Eight pipette barrels have to be held in a row at 9 mm pitch under a flat metal wall, and must come off with their holder as one unit for cleaning. Each barrel has a flange 8.7 mm across and 3.5 mm high against the wall, and a 6.9 mm shank below it. A rubber strip under the flanges, 9.2 mm wide and 1.5 mm thick, is to be squeezed by 0.3 mm. From the wall, two 4 mm guide rods project 5 mm, 18 mm off centre and 8 mm off the row on one diagonal: top left and bottom right, seen from the wall with the row running left to right. On the other, two 4.9 mm steel push rods slide 8 mm and need guiding; their springs press on the holder's upper face. The wall has M2.5 threads 33 mm off centre, 8 mm either side of the row. A moving sleeve comes within 17.5 mm of the wall.

The squeeze on the rubber should come from a machined depth, not from screw torque. So the block meets the wall metal to metal, and a channel 4.7 mm deep holds flange and strip: 3.5 + 1.5 - 0.3 mm. The channel is 9.4 mm wide and runs out at both ends, so one straight cut makes it.

I mill the block from 6061-T6 bar, 73 x 25 x 15 mm. That height stays 2.5 mm clear of the sleeve and gives the push rods 15 mm of guidance in 5 mm bores; anodising gives these a hard surface for the steel to slide on.

The barrels sit in 7 mm bores with 0.1 mm of play. These are cut in the same set-up as two 4.05 mm holes for the guide rods' ends, which act as dowels and bring the row back to nearly the same place after cleaning. Four 2.8 mm holes take the screws from below.

The part in FreeCAD (millimetres):

```python
"""Barrel block. Z = 0 is its lower face; the wall lies on the upper one, at Z = 15. X runs along the row."""

import FreeCAD as App
import Part
from FreeCAD import Vector

PITCH = 9  # pitch 9, for 96-well plates
ROW = [(k - 3.5) * PITCH for k in range(8)]
CHANNELS = [(y, 0) for y in ROW]
M25_CLEAR = 2.8
SEAT_D = 7
FLANGE_H = 3.5
BLOCK_W = 73
BLOCK_H = 25
BLOCK_T = 15
CUSHION_W, CUSHION_T, CUSHION_SQUEEZE = 9.2, 1.5, 0.3  # silicone of 70 Shore A holds each flange on the seal wall with about 30 N, and takes up small differences in their height
CHANNEL_W, CHANNEL_H = CUSHION_W + 0.2, FLANGE_H + CUSHION_T - CUSHION_SQUEEZE
ROD_Y, ROD_Z = 2 * PITCH, 8
RODS, GUIDES = ([(s * y, s * ROD_Z) for s in (1, -1)] for y in (ROD_Y, -ROD_Y))  # two diagonals, so that each pair acts on the axis
BLOCK_SCREWS = [(a * 33, b * ROD_Z) for a in (1, -1) for b in (1, -1)]
GUIDE_SLIP = 4.05
ROD_GUIDE_D = 5


def holes(places, d, z0, z1):
    return [Part.makeCylinder(d / 2, abs(z1 - z0), Vector(x, y, min(z0, z1))) for x, y in places]


block = Part.makeBox(BLOCK_W, BLOCK_H, BLOCK_T, Vector(-BLOCK_W / 2, -BLOCK_H / 2, 0))
block = block.cut(Part.makeBox(BLOCK_W, CHANNEL_W, CHANNEL_H, Vector(-BLOCK_W / 2, -CHANNEL_W / 2, BLOCK_T - CHANNEL_H)))
block = block.cut(
    holes(CHANNELS, SEAT_D, 0, BLOCK_T)
    + holes(RODS, ROD_GUIDE_D, 0, BLOCK_T)
    + holes(GUIDES, GUIDE_SLIP, 0, BLOCK_T)
    + holes(BLOCK_SCREWS, M25_CLEAR, 0, BLOCK_T)
)

result = block
Part.show(result)
```
